Two motor leads, 6 and 5 mm thick, cross the open side of a robot's wrist. Weld spatter lands there and the torch cable moves just above, so they need a cover.

The leads run above a flat tray, which will be cut to your outline. Its top is height 0. They come up through a 21 mm hole at x = 0, z = 0, run side by side to z = −75, and turn toward +x into a grommet whose face stands at x = 33, centred 11 mm up. They may bend to R18, no tighter. Two M3 threads in the wrist, under the tray, lie at x = ±16, z = −27. The torch cable passes with its underside 23.5 mm up.

The wrist swings at 420°/s, but the cover carries only itself. Expect knocks from clamps. Yearly need: 1,200.

The cover is an L-shaped duct, closed on top and open toward the tray. A bent sheet could not follow the leads' curve, so I cast it in A356 by gravity die. Aluminium stands spatter, and the walls can be thick enough for knocks: about 3.5 mm at the sides and 3.2 mm in the roof, with 2° of draft.

The roof's underside is 14.8 mm up. The thicker lead's top lies at 11 + 3 = 14 mm, so it passes without being squeezed. The whole cover is 18 mm high and leaves 5.5 mm to the torch cable. Inside, the outer corner is swept at R16.5. A 6 mm lead pressed along it would bend to R13.5, but the leads have room to cut the corner: bent to R18, the outer one clears it by about 5 mm.

At the end toward the grommet the wall is milled open, 16 mm wide, for leads that take 12 mm side by side. The end stops at x = 32.5. The outline widens at the two screws, whose heads sit in counterbores 13 mm above the tray.

CAD program (CadQuery, mm):

```python
"""J6 lead cover. Up is +Y, and the tray's top, height 0 in the brief, lies at y = -33; x and z are as in the brief."""

import math
import cadquery as cq


def polar(radius, angle, centre=(0, 0)):
    return centre[0] + radius * math.cos(math.radians(angle)), centre[1] + radius * math.sin(math.radians(angle))


STOCK = 3
CLEAR = {3: 3.4}
J6_MODULE = 1
J6_WHEEL_TEETH = 90
J6_PINION_TEETH = 60
GUARD_THICK = 1.5
J6_SLANT = -96
CAN_AT = polar((J6_WHEEL_TEETH + J6_PINION_TEETH) * J6_MODULE / 2, J6_SLANT)
TRAY_LEVEL = -34.5
DUCT_ROOF = -18.2
DUCT_TOP = -15
DUCT_END = 32.5
DUCT_JOINT = TRAY_LEVEL + GUARD_THICK
DUCT = [(-14.5, 15, 13), (-14.5, -12, 6), (-24, -27, 7), (-12, -44, 10), (-12, -87, 20), (DUCT_END, -87, 3.5), (DUCT_END, -62, 3.5), (12, -56, 6), (12, -44, 6), (24, -27, 7), (14.5, -12, 6), (14.5, 15, 13)]
DUCT_ROOM = [(-11, 11.5, 9), (-8.5, -44, 30), (-8.5, -83.5, 16.5), (DUCT_END - 4, -83.5, 3), (DUCT_END - 4, -67, 3), (8.5, -60.5, 6), (11, 11.5, 9)]
DUCT_SCREWS = [(-16, -27), (16, -27)]


def rounded(before, corner, after, radius):
    """Start, middle and end of the arc that rounds a corner."""
    a, b = (before - corner).normalized(), (after - corner).normalized()
    half = a.getAngle(b) / 2
    leg = radius / math.tan(half)
    return [corner + a * leg, corner + (a + b).normalized() * (radius / math.sin(half) - radius), corner + b * leg]


def outline(corners, level):
    """A polygon of corners (u, v, radius), drawn at a level."""
    p = [cq.Vector(u, v) for u, v, _ in corners]
    bends = [rounded(p[k - 1], p[k], p[(k + 1) % len(p)], c[2]) for k, c in enumerate(corners)]
    start, middle, end = bends[0]
    sketch = cq.Workplane("XY", origin=(0, 0, level)).moveTo(start.x, start.y).threePointArc(middle, end)
    for start, middle, end in bends[1:]:
        sketch = sketch.lineTo(start.x, start.y).threePointArc(middle, end)
    return sketch.close()


def block(corners, start, end, draft, edge):
    """An outline extruded upward; it narrows by the draft toward its end, whose edge is rounded."""
    return outline(corners, start).extrude(end - start, taper=draft).faces(">Z").edges().fillet(edge)


# The cover is modelled with its height along Z; y and z change places at the end.
skin = block(DUCT, DUCT_JOINT - STOCK, DUCT_TOP, 2, 2.5).cut(block(DUCT_ROOM, DUCT_JOINT - STOCK, DUCT_ROOF, 2, 2))

# The joint face, milled flat
joint = cq.Workplane("XY").box(70, 120, 8, centered=False).translate((-30, -100, DUCT_JOINT - 8))

# The opening in the end wall, beside the can
opening = (
    cq.Workplane("XY", origin=(DUCT_END - 2, CAN_AT[1], DUCT_ROOF - 16))
    .box(20, 16, 16, centered=(True, True, False))
    .edges("|Z")
    .fillet(4.5)
)

cover = (
    skin.cut(joint)
    .cut(opening)
    .copyWorkplane(cq.Workplane("XY", origin=(0, 0, DUCT_TOP - 5 + 6)))
    .pushPoints(DUCT_SCREWS)
    .cboreHole(CLEAR[3], 6.5, 6)
)

result = cover.mirror((0, 1, -1))
```
